- Needed: 800 a year, for dry rooms.
- Links a robot finger's fixed knuckle block to the heel of its middle plate, so that the middle joint folds as the knuckle turns.
- Pivots: two 3 mm steel posts. With the finger straight, the heel's post is 28.5 mm behind and 18.5 mm above the block's.
- The palm plate stands between the posts, and the link must pass over its edge. The plate is 3 mm thick; its front face is 5 mm behind the block's post, and its edge about 6 mm above that post.
- Each post stands 4 mm out of its plate, with a 0.5 mm washer under the link and a screw head on the end. Allow 0.5 mm of end play.
- The link swings through about 105 degrees, without grease.
- It is pushed with up to 20 N. When the finger is knocked it should give a little, to protect small servo gears, and spring back.

A straight bar between these posts would run into the palm plate, and would hardly give at all. This link therefore takes an S-shaped way, whose middle lies 10 mm off the straight line between the holes, so a push bends it. Acetal springs back well and runs dry on steel.

The posts leave 3 mm for its thickness, and I make the band 4 mm wide. At 20 N the bending moment is 200 N mm: 200 / (3 x 4² / 6) = 25 MPa in a straight band. The inner edge of a bend bears more: 1.2 times as much at 8 mm radius, 1.52 times at 4 mm. That makes 30 MPa in the middle bend. The 4 mm bend lies up to 9 mm off the line, and bears 180 / 8 x 1.52 = 34 MPa. With the direct push these are 32 and 36 MPa. Acetal yields at about 60 MPa. I estimate about 0.7 mm of give between the holes, to be tested.

The bends have centreline radii of 4, 8 and 8 mm; the moment is greatest in the middle one, the stress in the 4 mm one. The eyes are 6.4 mm across, blended into the band. The outline is laser-cut from sheet; the 3.1 mm holes are made afterwards in a jig, because a laser leaves them tapered.

CAD program (FreeCAD, mm):

```python
"""S link."""

import math

import FreeCAD as App
import Part
from FreeCAD import Vector

S_LINK_T = 3
ANCHOR = (-5, 7)
HEEL = (23.5, 25.5)
EYE = 3.2
S_PATH, S_BENDS, S_W = [ANCHOR, (-10, 13.5), (0, 23.5), (14.5, 16.5), HEEL], [4, 8, 8], 4
LINK_BORE = 3.1
LEAD_IN = 0.3
BLEND = 1.5


def seen_from(origin, points):
    """The points, measured from another origin."""
    return [Vector(p[0] - origin[0], p[1] - origin[1], 0) for p in points]


def left_of(direction):
    """The unit normal to the left of a direction."""
    return Vector(-direction.y, direction.x, 0).normalize()


def link_outline(path, bends, width, eye):
    """A band along a path, blended into an eye at each end."""
    half = width / 2
    directions = [(q - p).normalize() for p, q in zip(path, path[1:])]
    # distance from an eye's centre to where its blends meet the band
    neck = math.sqrt((eye + BLEND) ** 2 - (half + BLEND) ** 2)

    # points on the centre line, each with its normal: three for every bend
    stations = [(path[0] + directions[0] * neck, left_of(directions[0]))]
    for corner, radius, d1, d2 in zip(path[1:-1], bends, directions, directions[1:]):
        half_turn = d1.getAngle(d2) / 2
        setback = radius * math.tan(half_turn)
        inward = (d2 - d1).normalize()
        middle = corner + inward * (radius / math.cos(half_turn) - radius)
        stations += [
            (corner - d1 * setback, left_of(d1)),
            (middle, left_of(d1 + d2)),
            (corner + d2 * setback, left_of(d2)),
        ]
    stations.append((path[-1] - directions[-1] * neck, left_of(directions[-1])))

    edges = []
    for side in (half, -half):
        points = [p + normal * side for p, normal in stations]
        for i in range(0, len(points), 3):
            edges.append(Part.LineSegment(points[i], points[i + 1]).toShape())
        for i in range(1, len(points) - 1, 3):
            edges.append(Part.Arc(*points[i:i + 3]).toShape())

    for centre, along in ((path[0], directions[0]), (path[-1], directions[-1] * -1)):
        on_eye = []
        for side in (1, -1):
            across = left_of(along) * side
            blend_centre = centre + along * neck + across * (half + BLEND)
            on_band = centre + along * neck + across * half
            touch = centre + (blend_centre - centre) * (eye / (eye + BLEND))
            to_middle = (on_band + touch - blend_centre * 2).normalize()
            edges.append(Part.Arc(on_band, blend_centre + to_middle * BLEND, touch).toShape())
            on_eye.append(touch)
        edges.append(Part.Arc(on_eye[0], centre - along * eye, on_eye[1]).toShape())

    return Part.Face(Part.Wire(Part.sortEdges(edges)[0]))


def bored(plate, points, d, thickness):
    """The plate with holes through it, each with a lead-in at the top."""
    for at in points:
        plate = plate.cut(Part.makeCylinder(d / 2, thickness + 2, at - Vector(0, 0, 1)))
        plate = plate.cut(Part.makeCone(d / 2, d / 2 + LEAD_IN, LEAD_IN, at + Vector(0, 0, thickness - LEAD_IN)))
    return plate


path = seen_from(ANCHOR, S_PATH)
width = S_W
eye = EYE
thickness = S_LINK_T

plate = link_outline(path, S_BENDS, width, eye).extrude(Vector(0, 0, thickness))
plate = bored(plate, [path[0], path[-1]], LINK_BORE, thickness)

result = plate
Part.show(result)
```
